- Sets a clamp's post leaning at 45 degrees, square across a frame beam.
- Datum: centre of the beam's upper face, z up, y along the beam. The face is 24.8 wide, but a recess 19 wide and 0.6 deep runs along its middle, so it bears only on a strip of 2.9 at each edge.
- Sleeves of 12 stand 4.5 proud of it at y ±30. M8 screws come up through them and reach 18.6 above the face.
- The post's foot is 66 along the beam and 50 across. The centre of its underside must lie 56 above the datum.
- The foot has two M8 threads, 21 deep, at y ±15. Its screws must be reachable with the block on the beam.
- Load: 315 N in a stop, 285 from the datum.
- Beam screws are tightened to 6 kN.
- 300 a year.

I mill this from 6061-T6 as one profile, 84 long, so that it covers both beam screws and the 66 foot. The base is 35 wide. Above it a web 20 thick leans over at 45 degrees and offers the foot a face 50 wide, centred at height 56.

The back under the web is cut away at 45 degrees. That leaves room for two M8 x 40 screws with washers, put in from behind through 9 mm holes. They reach 18 into the foot.

The underside has two seats of 12, 5.1 deep, for the sleeves. M8 threads continue above them to 21.

A stop tips the block with 315 × 0.285 = 90 N m. It stands on the beam's two bearing strips, whose middles are 22 apart. The stop takes 90 / 0.022 = 4.1 kN off one of them, against the 6 kN that the two screws' preload puts on each, so the joint stays closed. The foot has no sleeves, so its place is set at final measuring.

The model, in FreeCAD:

```python
"""Tilt block. Stands along the beam and offers a foot its face at 45 degrees"""

import FreeCAD as App
import Part
from FreeCAD import Vector

Y = Vector(0, 1, 0)
Z = Vector(0, 0, 1)
PITCH = {3: 0.5, 4: 0.7, 5: 0.8, 6: 1, 8: 1.25, 10: 1.5}
CLEAR = {3: 3.4, 4: 4.5, 5: 5.5, 6: 6.6, 8: 9, 10: 11}
LEAD = 0.5  # lead-in chamfer
FLATS = 60
RECESS = 0.6
HOLE = 12
STEP = 30
FACE = FLATS / 2
SEAT = FACE - RECESS  # a washer's seat, from the beam's axis
SLEEVE_L = 63.9
SLEEVE_GAP = 0.6
SHORT_SLEEVE_L = FACE + SEAT - SLEEVE_GAP
SLEEVE_SEAT = round(SLEEVE_L - SHORT_SLEEVE_L, 1)
FRAME_THREAD = 21
FOOT_W = 50
TILT = 45
TILT_Z = 86
TILT_BLOCK_W = 84
TILT_WEB = 20


def holes(shape, points, way, d, depth, lead=0):
    """Round holes from these points along way."""
    for p in points:
        shape = shape.cut(Part.makeCylinder(d / 2, depth, p, way))
        if lead:
            shape = shape.cut(Part.makeCone(d / 2 + lead, d / 2, lead, p, way))
    return shape


def tapped(shape, points, way, d, depth):
    """Blind threads, drilled two pitches deeper."""
    shape = holes(shape, points, way, d, depth)
    return holes(shape, points, way, round(d - PITCH[d] + 0.01, 1), depth + 2 * PITCH[d])


def sleeve_seats(shape, points, depth):
    """The standard fixing on an underside: a 12 H7 seat for the sleeve, and M8 beyond it."""
    shape = holes(shape, points, Z, HOLE, SLEEVE_SEAT, LEAD)
    return tapped(shape, points, Z, 8, depth)


def across(corners, width):
    """A polygon of corners (x, z), extruded to width about the XZ plane."""
    points = [Vector(x, -width / 2, z) for x, z in corners]
    return Part.Face(Part.makePolygon(points + points[:1])).extrude(Y * width)


TILT_WAY = App.Rotation(Y, -TILT).multVec(Z)

middle, along = Vector(0, 0, TILT_Z - FACE), Y.cross(TILT_WAY)
face = [middle + along * u - TILT_WAY * v for u, v in ((-14, TILT_WEB), (FOOT_W / 2, TILT_WEB), (FOOT_W / 2, 0), (-FOOT_W / 2, 0))]

part = across([(face[3].x, 0), (-face[3].x, 0), (-face[3].x, face[0].z + face[0].x + face[3].x), *[(p.x, p.z) for p in face]], TILT_BLOCK_W)
inner = [e for e in part.Edges if e.CenterOfMass.distanceToPoint(face[0]) < 0.01]
part = part.makeFillet(6, inner)
part = sleeve_seats(part, [Vector(0, -STEP, 0), Vector(0, STEP, 0)], FRAME_THREAD)
part = holes(part, [middle + Y * y for y in (-STEP / 2, STEP / 2)], -TILT_WAY, CLEAR[8], TILT_WEB)

result = part.removeSplitter()
Part.show(result)
```
